A robot's wrist housing tilts ±119° between the two cheeks of a fork. A reducer holds it on one side; on the other it needs a pivot that goes in from outside. Distances are from the fork's middle plane.

The cheek's inner face is at 62 mm. It has a 56 H7 bore, and outside that a round recess of 102 mm whose floor is at 90 mm; the cheek ends at 100 mm. The housing holds a 6010 ball bearing (50 x 80 x 16) from 44 to 60 mm.

On the same axis a shaft ends at 54 mm. It already wears its 6000 bearing (26 mm outside, 8 wide) and a gear, whose thrust comes outward. Your part supports that bearing too, but it must go on without any force through the balls. Radial load on the pivot is 1.7 kN. Little may stand out past the cheek. 150 a year.

All the seats share one axis, so this is a turned part. S355 is strong enough: 1.7 kN on a 50 mm journal is next to nothing, and the bearings set the sizes.

The journal takes the 6010 with a light press fit. Behind it a 56 mm pilot centres the part in the cheek, and a 100 mm flange lies in the recess. Journal, pilot and bearing pocket are turned in one chucking, which keeps both bearings true to the fork.

The pocket for the 6000 is 26.02 mm, so the part slides over the ring by hand. That is allowed because the load stands still on this ring; retaining compound then fixes it. The pocket's floor takes the gear's thrust, and a 20 mm relief behind it keeps clear of the turning inner ring.

Nine M6 screws hold the flange in three groups. Each group lies in a 5 mm deep scallop, so the heads stand out by only 1 mm.

The part in build123d (millimetres):

```python
"""Trunnion."""

import math
from typing import NamedTuple
from build123d import *

class Holes(NamedTuple):
    """Like holes in one face. Spots are (y, z) on an X face, (x, z) on a Y face and (x, y) on a Z face."""
    out: str
    level: float
    spots: list
    d: float
    depth: float
    kind: str = "through"  # or blind, tap, tap through, ream, ream through
    sink: tuple = (0, 0)  # counterbore: diameter, depth


class Shaft(NamedTuple):
    d: float
    start: float
    end: float
    flats: list  # (from, to)
    bore: float = 0
    seats: tuple = ()  # for needle bearings: diameter, depth at each end
    journal: float = 0  # length of a thinner end
    lands: tuple = ()  # (from, to) at k6 under gears and ball bearings, the rest at h6; without any, all is k6


def polar(r, angle, at=(0, 0)):
    return at[0] + r * math.cos(math.radians(angle)), at[1] + r * math.sin(math.radians(angle))


PITCH = {3: 0.5, 4: 0.7, 5: 0.8, 6: 1, 8: 1.25, 10: 1.5, 12: 1.75, 16: 2, 20: 2.5, 24: 3}  # ISO 261
CLEAR = {3: 3.4, 4: 4.5, 5: 5.5, 6: 6.6, 8: 9, 10: 11, 12: 13.5, 16: 17.5, 20: 22}  # ISO 273, medium
TRUNNION = [(50, 46), (50, 60), (56, 60), (56, 90), (100, 90), (100, 100)]  # diameter, y
TRUNNION_SCALLOPS, TRUNNION_ANGLES = (62, 52, 95), (70, 190, 310)  # diameter, radius of their centres, floor; three screws lie in each
TRUNNION_HOLES = Holes("+Y", TRUNNION_SCALLOPS[2], [polar(37, a + b) for a in TRUNNION_ANGLES for b in (-24, 0, 24)], CLEAR[6], 5)
RELIEF = [(20, 0), (20, 1), (0.2, 4.6)]  # drilled behind a 6000 bearing, clear of its inner ring
PRESS = 0.011
SLIP = 0.02
A6_SWING_SHAFT = Shaft(12, -136, 54, [(-136, -115), (15, 45)], journal=9, lands=((14, 45),))
BEARINGS = {"6908": (40, 62, 12), "6005": (25, 47, 12), "63005": (25, 47, 16), "6205": (25, 52, 15), "6000": (10, 26, 8), "6001": (12, 28, 8), "6701": (12, 18, 4), "6010": (50, 80, 16)}  # ISO 15
AXES = {"X": Vector(1, 0, 0), "Y": Vector(0, 1, 0), "Z": Vector(0, 0, 1)}
CUT = Mode.SUBTRACT


def way(out):
    return AXES[out[1]] * (1 if out[0] == "+" else -1)


def point(axis, level, spot=(0, 0)):
    return Vector({"X": (level, *spot), "Y": (spot[0], level, spot[1]), "Z": (*spot, level)}[axis[-1]])


def outline(corners):
    """A sketch through corners (u, v) or (u, v, radius)."""
    if sum(a[0] * b[1] - a[1] * b[0] for a, b in zip(corners, [*corners[1:], corners[0]])) < 0:
        corners = corners[::-1]
    with BuildSketch(mode=Mode.PRIVATE) as s:
        Polygon(*[c[:2] for c in corners], align=None)
        for c in corners:
            if len(c) > 2:
                fillet(s.vertices().sort_by_distance((*c[:2], 0))[0], c[2])
    return s.sketch


def turned(axis, profile, at=(0, 0), mode=Mode.ADD, ring=False):
    """Revolves (diameter, level[, radius]) corners about an axis; unless it is a ring, both ends close on the axis."""
    corners = [(c[0] / 2, *c[1:]) for c in profile] + ([] if ring else [(0, profile[-1][1]), (0, profile[0][1])])
    radial = AXES["Z" if axis != "Z" else "X"]
    plane = Plane(point(axis, 0, at), x_dir=radial, z_dir=radial.cross(AXES[axis]))
    return revolve(plane * outline(corners), Axis(plane.origin, AXES[axis]), mode=mode)


def stepped(steps):
    """The profile of (diameter, from, to) steps."""
    return [(d, level) for d, a, b in steps for level in (a, b)]


def led_in(profile, size=0.5, bore=False):
    """The profile with a lead-in chamfer at each end."""
    (d0, a), (d1, b) = profile[0], profile[-1]
    step, wide = math.copysign(size, b - a), 2 * size * (1 if bore else -1)
    return [(d0 + wide, a), (d0, a + step), *profile[1:-1], (d1, b - step), (d1 + wide, b)]


class Seat(NamedTuple):
    """A machined round face or bore, from the level where the cut begins down to its floor."""
    name: str
    out: str
    at: tuple
    d: float
    start: float
    floor: float
    fit: bool = False  # H7, with a lead-in
    cored: float = 0  # the opening that is there before


def machine(seats):
    for s in seats:
        down = math.copysign(0.8, s.floor - s.start)
        turned(s.out[1], [(s.d + 1.6, s.start), (s.d, s.start + down), (s.d, s.floor)] if s.fit else [(s.d, s.start), (s.d, s.floor)], s.at, CUT)


def drill(*patterns):
    """Threads are plain at their major diameter; a blind one is drilled three pitches deeper."""
    tools = []
    for h in patterns:
        steps = [(h.sink[0], 0, -h.sink[1])] * bool(h.sink[1]) + [(h.d, -h.sink[1], -h.depth)]
        if h.kind == "tap":
            steps.append((h.d - PITCH[h.d], -h.depth, -h.depth - 3 * PITCH[h.d]))
        if h.kind == "ream":
            steps.append((h.d - 0.2, -h.depth, -h.depth - 1))
        tool = turned("Z", stepped(steps), mode=Mode.PRIVATE)
        tools += [Plane(point(h.out, h.level, spot), z_dir=way(h.out)).location * tool for spot in h.spots]
    add(tools, mode=CUT)


def bearing_pocket(shaft, mouth, fit):
    """The seat of the 6000 bearing on a shaft's journal."""
    d = BEARINGS["6000"][1] + fit
    return led_in([(d, mouth), (d, shaft.end)], 0.5, True)[:2] + [(d, shaft.end)]


TRUNNION_OUTSIDE = led_in([(d + PRESS * (d == TRUNNION[0][0]) - 0.04 * (d == TRUNNION[2][0]), y) for d, y in TRUNNION], 0.8)
TRUNNION_SEATS = [Seat("scallop", "+Y", polar(TRUNNION_SCALLOPS[1], a), TRUNNION_SCALLOPS[0], TRUNNION[-1][1], TRUNNION_HOLES.level) for a in TRUNNION_ANGLES]
TRUNNION_POCKET = bearing_pocket(A6_SWING_SHAFT, TRUNNION[0][1], SLIP)  # the standing ring slides in, and the floor takes the gear's thrust

with BuildPart() as p:
    turned("Y", TRUNNION_OUTSIDE)
    turned("Y", TRUNNION_POCKET, mode=CUT)
    turned("Y", [(d, A6_SWING_SHAFT.end + y) for d, y in RELIEF], mode=CUT)
    machine(TRUNNION_SEATS)
    drill(TRUNNION_HOLES)

result = p.part
```
